A 3.7 kg battery, 166 × 175 × 125 mm, slides into a robot from behind and has to stay put until somebody swaps it. The part that holds it stands on a steel plate, whose top at the robot's middle is the datum (y back). M4 threads are at (±72, −102) and (±48, 97), the battery's centre belongs at y −3, and a shelf overhead begins at z 134. A hook-and-loop strap, 20 × 1.2 mm, goes round part and battery together and must stay up while it hangs open. Just ahead of the battery the part also carries a relay board of 50 × 39 mm, centred at y −118, with M3 holes 44 × 33 mm apart. An emergency stop throws the battery forward with 30 N. Indoors, three a year.

Printed PETG suits a one-piece tray with loops and bosses at three a year. It is printed on its underside, with support only in the strap's loops.

Inside it is 167 mm wide, so the battery has 0.5 mm at each side. The battery slides on two rails, 22 mm wide and 6 mm high, which leave 3 mm beneath the shelf. The floor between them is open.

Walls of 3 mm, 44 mm high, guide the battery at the sides and stop it in front. There is no back wall, and the side walls end 6.5 mm short of the battery's back. The strap therefore bears on the battery itself and pulls it against the front wall. It runs 30 mm up, through a loop on each side that holds it ready while the battery is out.

Four 3 mm thick ears reach the plate's threads. Two arms run forward to the relay board, which stands on 6 mm bosses with M3 inserts.

CAD program (FreeCAD, mm):

```python
"""Battery tray. Guides the battery in from behind. The strap runs round its walls and closes on the battery's back"""

import FreeCAD as App
import Part
from FreeCAD import Vector

WALL = 3
TRAY_SCREWS = [(72, -102), (48, 97)]
BATTERY = (166, 175, 125)
BATTERY_Y = -3
TRAY_T, TRAY_H, TRAY_RAIL, STRAP, STRAP_Z, STRAP_LOOP_Y = 6, 44, 22, (20, 1.2), 30, 66
STANDOFF = 6
BRAKE_AT = (0, -118)
BRAKE_HOLES = (44, 33)
SIDES = (1, -1)


def both(points):
    """Points of the left side, each followed by its twin on the right."""
    return [(s * x, y) for x, y in points for s in SIDES]


def corners(size, centre=(0, 0)):
    return sorted({(centre[0] + a * size[0] / 2, centre[1] + b * size[1] / 2) for a in SIDES for b in SIDES})


def block(size, x, y, z):
    """A box that stands on z, centred on x and y."""
    return Part.makeBox(*size, Vector(x - size[0] / 2, y - size[1] / 2, z))


def rounded_block(size, x, y, z, radius):
    """A block with rounded upright edges."""
    box = block(size, x, y, z)
    upright = [e for e in box.Edges if abs(e.Vertexes[0].Z - e.Vertexes[1].Z) > size[2] / 2]
    return box.makeFillet(radius, upright)


def slot(x, y1, y2, slot_w, height):
    """A bar along y with round ends, centred on y1 and y2."""
    r, low, high = slot_w / 2, min(y1, y2), max(y1, y2)
    a, b = Vector(x + r, low, 0), Vector(x + r, high, 0)
    c, d = Vector(x - r, high, 0), Vector(x - r, low, 0)
    outline = Part.Wire([
        Part.LineSegment(a, b).toShape(),
        Part.Arc(b, Vector(x, high + r, 0), c).toShape(),
        Part.LineSegment(c, d).toShape(),
        Part.Arc(d, Vector(x, low - r, 0), a).toShape(),
    ])
    return Part.Face(outline).extrude(Vector(0, 0, height))


def cylinders(points, z, d, height):
    """Upright cylinders that stand on z."""
    return [Part.makeCylinder(d / 2, height, Vector(x, y, z)) for x, y in points]


INSERT_HOLE = {3: (4, 6.5), 4: (5, 8.5)}  # plain heat-set inserts: diameter, depth
CLEAR = {3: 3.4, 4: 4.5, 5: 5.5, 6: 6.6}

width, length = BATTERY[0] + 1, BATTERY[1] + 1
wall_x, bosses = width / 2 + WALL, corners(BRAKE_HOLES, BRAKE_AT)

tray = rounded_block((width + 2 * WALL, length + 2 * WALL, TRAY_H), 0, BATTERY_Y, 0, 4)
added = [block((9, 12, TRAY_H), x, y, 0) for x, y in both([(wall_x, STRAP_LOOP_Y)])]
# ears, and two arms for the brake relay
for (x, y), ear_w in [*((at, 14) for at in both(TRAY_SCREWS)), *((at, 8) for at in bosses[::2])]:
    added.append(slot(x, BATTERY_Y, y, ear_w, WALL))
added += cylinders(bosses, WALL, 8, STANDOFF)
tray = tray.multiFuse(added).removeSplitter()

insert_d, insert_depth = INSERT_HOLE[3]
removed = cylinders(bosses, WALL + STANDOFF - insert_depth, insert_d, insert_depth)
removed.append(block((width, length, TRAY_H), 0, BATTERY_Y, TRAY_T))
# the walls stop short, so that the strap bears on the battery
removed.append(block((2 * width, 14, TRAY_H), 0, BATTERY_Y + length / 2, TRAY_T))
loop_h = STRAP[0] + 2
for x, y in both([(wall_x + 1, STRAP_LOOP_Y)]):  # loops that keep the open strap up
    removed.append(block((2, 14, loop_h), x, y, STRAP_Z - loop_h / 2))
removed.append(rounded_block((width - 2 * TRAY_RAIL, length - 12, TRAY_T), 0, BATTERY_Y, 0, 8))
removed += cylinders(both(TRAY_SCREWS), 0, CLEAR[4], WALL)
for tool in removed:
    tray = tray.cut(tool)

result = tray.removeSplitter()
Part.show(result)
```
